The front wall and both side walls inside a gift box's lid need a soft cream lining, made for 50,000 boxes a year and fitted by hand. With the lid lying rim up, its cavity is 83 mm wide, 80.5 mm from front to rear and 10.5 mm deep, with 2 mm inside corners. Three stiffening cards, 0.6 mm thick, 75 mm long and 10 mm high, belong inside the lining, one to each wall. A padded panel 2.6 mm thick is pressed in afterwards against the cavity's floor. At the middle of the front wall two lamp leads, 0.5 mm thick and 2.54 mm apart, pass through the lining from 7 mm below the rim down to the floor; the front card is notched for them. The rims of lid and base meet when shut, so nothing may stand above the rim.

I cover all three cards with one die-cut strip of 0.3 mm velvet, folded over by hand, so the two front corners show no seam. Velvet, card and velvet make 1.2 mm.

The velvet covers both faces, the top edge and the rear ends of the cards. The bottom stays open, since the panel hides it and another fold there would only add a lump. The top edge ends 0.2 mm below the rim, clear of the closing base. The outside corners follow the cavity's 2 mm radius, which leaves 0.8 mm on the inside.

For the lamp there is a slot in the front, 5 mm wide, from 6 mm below the rim down to the bottom edge. The leads are about 3 mm wide together, so they have nearly 1 mm to spare on each side. The velvet turns round the slot's edges and no raw card shows.

The model, in CadQuery:

```python
"""Lid liner."""

import cadquery as cq

SIZE = 100
WALL = 8.5
REAR_WALL = 11  # the lid's rear wall is thicker than the other three
INNER_R = 2
LID_DEPTH = 10.5
SIDE, FRONT, REAR = SIZE / 2 - WALL, WALL - SIZE / 2, SIZE / 2 - REAR_WALL
CLOTH = 0.3
LINER_DROP = 0.2
LINER_CARD = 0.6
LAMP_W = 5
LAMP_Z = 6
LINER = LINER_CARD + 2 * CLOTH


def liner_form(depth, inset, lamp):
    """A wall liner along the front and both sides, less an inset all round."""
    height = depth - LINER_DROP - inset
    face = LINER - inset
    inner = (
        cq.Workplane("XY", origin=(0, FRONT + face, -depth))
        .box(2 * (SIDE - face), SIZE, height, centered=(True, False, False))
        .edges("|Z")
        .fillet(INNER_R - face)
    )
    part = (
        cq.Workplane("XY", origin=(0, FRONT + inset, -depth))
        .box(2 * (SIDE - inset), REAR - FRONT - 2 * inset, height, centered=(True, False, False))
        .edges("|Z")
        .fillet(INNER_R - inset)
        .cut(inner)
    )
    if lamp:
        notch = cq.Workplane("XY", origin=(0, FRONT, inset - LAMP_Z - depth)).box(
            LAMP_W + 2 * inset, 4 * LINER, depth, centered=(True, True, False)
        )
        part = part.cut(notch)
    return part


depth = LID_DEPTH
lamp = True

result = liner_form(depth, 0, lamp).cut(liner_form(depth, CLOTH, lamp))
```
